A steel beam crosses the head of a garage door between two posts. This part joins each end of the beam to its post.

- The beam is rectangular steel tube, 80 mm deep front to back, 40 mm tall, wall 2 mm. It can be cut to any length and welded.
- Take the beam's top front corner as datum. The post's front is flush with the beam's front, and the post is 60 mm deep.
- The post's inner face has two M6 threaded inserts, 17 and 43 mm back from the datum and 64 mm below it.
- The screws are driven from the beam's side, and the beam must come off again.
- Each end carries 160 N down, and 110 N of wind front to back at the beam's mid-height.
- Sheltered outdoor air.
- 8,000 a year.

The inserts lie 24 mm below the underside of the beam, so the part has to close the tube's end and hang below it. A flat plate does both. It is laser-cut from 5 mm mild steel, 80 x 80 mm: as deep as the tube, and twice as tall. The upper half is welded round the tube's end and shuts it. The lower half stands free, so a driver reaches both screws from the beam's side.

Two 7 mm holes take the M6 screws with 0.5 mm of play all round. The lower edge is 16 mm from their centres.

Wind acts 44 mm above the screws and makes 4.8 N m. Over their 26 mm spacing that is about 190 N on each, which is little for M6. The plate is painted after welding, so the seam is covered too.

The model, in CadQuery:

```python
"""Cleat. Shuts an end of the header; its top front corner is the origin."""

import cadquery as cq

FIXING_D = 7
POST_H = 2654
HEADER_W = 80
HEADER_H = 40
CLEAT_T = 5
CLEAT_HOLES = [(y, POST_H - 64) for y in (17, 43)]

result = (
    cq.Workplane("XY")
    .rect(HEADER_W, -2 * HEADER_H, centered=False)
    .pushPoints([(y, z - POST_H) for y, z in CLEAT_HOLES])
    .circle(FIXING_D / 2)
    .extrude(CLEAT_T)
)
```
